This upright carries one six-syringe pump, 120 a year; x and z are taken from the middle of the manifold's top face. On its front sit the manifold, with two M3 screws at (±16.5, −9.5) and two 4 mm dowels at (±8.25, −9.5) that take 190 N, a lamp plate with M3 screws at (±20, −105), and a crossbar bolted through at (±11, 201) with M4; behind it are a drive block with M4 screws at (0, 36) and (0, 58), and two switches with 2 mm pegs at (15.5, 94) and (15.5, 174) and M3 screws 8 mm further out. A drive tongue 9 mm wide and 20 mm high passes through, its centre travelling from z 104 to 164 with a stop 2 mm beyond each end, driven with up to 430 N by a screw 34 mm behind the front face; plugs needing 14 mm pass near the foot, at z −135, which is bolted from below with M4 at x ±20.

The manifold, crossbar, drive and switches are located from this plate, so it is milled flat on both faces from 6061-T6 bar and black anodised. It measures 62 × 8 × 345 mm.

The tongue's slot is 9.6 mm wide and 84 mm long: 20 for the tongue, 60 of stroke and 2 at each end. Its ends are therefore the hard stops, with no extra parts. A stalled drive pulls with 430 N, 30 mm behind the plate's middle, and makes 12.9 N·m. At the weakest section, beside the slot and a spare 3 mm hole, 49.4 × 8 mm remains, which gives 24 MPa.

The dowels are pressed in here and carry the syringes' force, so the M3 screws only clamp. The drive block's screws are countersunk to keep the front flush. Blind peg holes set the switches without adjustment. A 14 mm hole, 12 mm above the foot, passes the plugs. The foot's M4 threads are 13 mm deep and tapped in a jig.

The part in OpenSCAD (millimetres):

```openscad
// Tall column.

$fn = 96;
eps = 0.01;

// M4: thread, pitch, clearance hole, countersunk head
M4 = 4;
M4_PITCH = 0.7;
M4_CLEAR = 4.5;
M4_HEAD = 8.96;

DOWEL_D = 4;
DOWEL_PRESS = DOWEL_D - 0.01;
BLOCK_SCREWS = [-12, -34];
SENSOR_TAB = 8;
SENSOR_PEG = 2;
FLAG_HALF = 9;
FLAG_T = 1;
STROKE = 60;
// how far beyond each end of the stroke the switch and the stop lie
TRIP = 1;
OVERRUN = 2;

HEIGHT = 135;
PITCH = 16.5;
BOLT = 3;
BOLT_Z = -9.5;

COLUMN_Y = 16;
COLUMN_HALF = 31;
COLUMN_T = 8;
COLUMN_TOP = 210;
FOOT_SCREWS = [for (x = [-20, 20]) [x, COLUMN_Y + COLUMN_T / 2]];
SPARE_HOLES = [[20, 113], [20, 129]];
BLOCK_Z = 70;
TOP_SCREW_Z = 201;
TOP_SCREWS = [for (x = [-11, 11]) [x, TOP_SCREW_Z]];
LINK_Z = [94, 114];
LINK_MID = (LINK_Z[0] + LINK_Z[1]) / 2;
LINK_HALF = 15;
LINK_TONGUE = 9;
PUMP_SENSORS = [LINK_MID - FLAG_HALF - TRIP, LINK_MID + FLAG_HALF + STROKE + TRIP];
LAMP_PLATE_SCREWS = [[-20, -105], [20, -105]];
WIRE_HOLE_Z = 12;
WIRE_HOLE_D = 14;

LINK_X = LINK_HALF + FLAG_T / 2;
SENSOR_SCREWS = [[LINK_X, PUMP_SENSORS[0] - SENSOR_TAB], [LINK_X, PUMP_SENSORS[1] + SENSOR_TAB]];
PUMP_BLOCK_SCREWS = [for (z = BLOCK_SCREWS) [0, BLOCK_Z + z]];
MANIFOLD_SCREWS = [for (s = [-1, 1]) [s * PITCH, BOLT_Z]];
// They take the syringes' force; the two screws only hold the manifold to the column.
MANIFOLD_DOWELS = [for (s = [-1, 1]) [s * PITCH / 2, BOLT_Z]];

foot = -HEIGHT;

// Places on the front face, from [x, z] points; the children's +z runs into the plate.
module on_front(points) {
    for (p = points)
        translate([p[0], COLUMN_Y, p[1]])
            rotate([-90, 0, 0])
                children();
}

// The same on the back face.
module on_back(points) {
    for (p = points)
        translate([p[0], COLUMN_Y + COLUMN_T, p[1]])
            rotate([90, 0, 0])
                children();
}

module through(d) {
    translate([0, 0, -eps])
        cylinder(d = d, h = COLUMN_T + 2 * eps);
}

module countersunk(clear, head) {
    sink = (head - clear) / 2;
    through(clear);
    translate([0, 0, -eps])
        cylinder(r1 = head / 2 + eps, r2 = clear / 2, h = sink + eps);
}

// A blind thread, with its core hole running on for the tap's lead.
module tapped(m, pitch, depth) {
    translate([0, 0, -eps]) {
        cylinder(d = m, h = depth + eps);
        cylinder(d = m - pitch, h = depth + m / 2 + eps);
    }
}

module link_slot() {
    length = LINK_Z[1] - LINK_Z[0] + STROKE + 2 * OVERRUN;
    width = LINK_TONGUE + 0.6;
    hull()
        on_front([for (s = [-1, 1]) [0, LINK_MID + STROKE / 2 + s * (length - width) / 2]])
            through(width);
}

difference() {
    translate([-COLUMN_HALF, COLUMN_Y, foot])
        cube([2 * COLUMN_HALF, COLUMN_T, COLUMN_TOP - foot]);

    link_slot();
    on_front(PUMP_BLOCK_SCREWS) countersunk(M4_CLEAR, M4_HEAD);
    on_front(TOP_SCREWS) through(M4_CLEAR);
    on_front(MANIFOLD_SCREWS) through(BOLT);
    on_front(MANIFOLD_DOWELS) through(DOWEL_PRESS);
    on_front(concat(SENSOR_SCREWS, SPARE_HOLES, LAMP_PLATE_SCREWS)) through(3);
    on_back([for (z = PUMP_SENSORS) [LINK_X, z]])
        translate([0, 0, -eps])
            cylinder(d = SENSOR_PEG + 0.1, h = 3 + eps);
    on_front([[0, foot + WIRE_HOLE_Z]]) through(WIRE_HOLE_D);
    for (p = FOOT_SCREWS)
        translate([p[0], p[1], foot])
            tapped(M4, M4_PITCH, 13);
}
```
